This thumbwheel sets the year or the month on a self-inking date stamp, two to a stamp, so 600,000 a year. It turns on a fixed 3.8 mm axle, has 7.4 mm of its length, and drives a rubber band up to 6.2 mm wide by ribs on the band's back, 0.35 mm high with 0.9 mm radius. The ribs lie 4.94 mm apart along the middle of the band's 0.4 mm thick hinges, and the loop is 12½ such steps long, so a half step must fit too. For setting, a finger reaches the wheel past a frame edge 7.4 mm from the axle's centre, while a fixed finger of the carrier passes 9.1 mm from it.

The finger and the carrier bracket the disc: its radius must pass 7.4 mm and stay under 9.1 mm. I take 8.75 mm, which stands 1.35 mm out and keeps 0.35 mm clear. The disc is 1 mm thick, with 60 small teeth for grip.

The half step asks for a flute every 2.47 mm. Fifteen of them make a circle of 5.9 mm radius at the middle of the hinges, so the drum is 11.4 mm across. Its flutes are 0.6 mm deep, more than the ribs are high, and one row is two flutes, or 48°.

Disc and drum are one ABS moulding, pulled along the bore, with teeth and flutes along the pull. A solid drum would sink, so it is cored between a 6 mm hub and a rim that is 1 mm thick under the flutes. The 4 mm bore runs free on the axle, and a bevel on the drum's end leads the band on.

The part in CadQuery (millimetres):

```python
"""Wide wheel."""

import math

import cadquery as cq

PLAY = 0.2  # of moulded running fits
DRAFT = 0.6
LEAD_IN = 0.3
WHEEL_D, DISC_T, TEETH, TOOTH_H = 17.5, 1, 60, 0.35
WIDE_L = 7.4
BORE_D, HUB_D, RIM_D, DRUM_D, FLUTES, FLUTE_R, FLUTE_H = 4, 6, 8.2, 11.4, 15, 1, 0.6
length = WIDE_L

outline = []
for k in range(2 * TEETH):
    r, a = WHEEL_D / 2 - TOOTH_H * (k % 2), math.pi * k / TEETH
    outline.append((r * math.cos(a), r * math.sin(a)))
disc = cq.Workplane("XY").polyline(outline).close().extrude(DISC_T)

base = cq.Workplane("XY", origin=(0, 0, DISC_T))
flutes = (
    base.polarArray(DRUM_D / 2 - FLUTE_H + FLUTE_R, 0, 360, FLUTES)
    .circle(FLUTE_R)
    .extrude(length - DISC_T, combine=False, taper=-DRAFT)
)
rim = base.circle(RIM_D / 2).extrude(length - DISC_T, taper=-DRAFT)
hub = base.circle(HUB_D / 2).extrude(length - DISC_T, taper=DRAFT)
drum = base.circle(DRUM_D / 2).extrude(length - DISC_T, taper=DRAFT).cut(flutes).cut(rim)

# leads the band on
lead_in = (
    cq.Workplane("XZ")
    .moveTo(DRUM_D / 2, length)
    .polygon(4, 2 * (LEAD_IN + PLAY))
    .revolve(360, (0, 0), (0, 1))
)

result = (
    disc.union(drum)
    .union(hub)
    .cut(lead_in)
    .faces("<Z")
    .workplane(origin=(0, 0, 0))
    .hole(BORE_D)
)
```
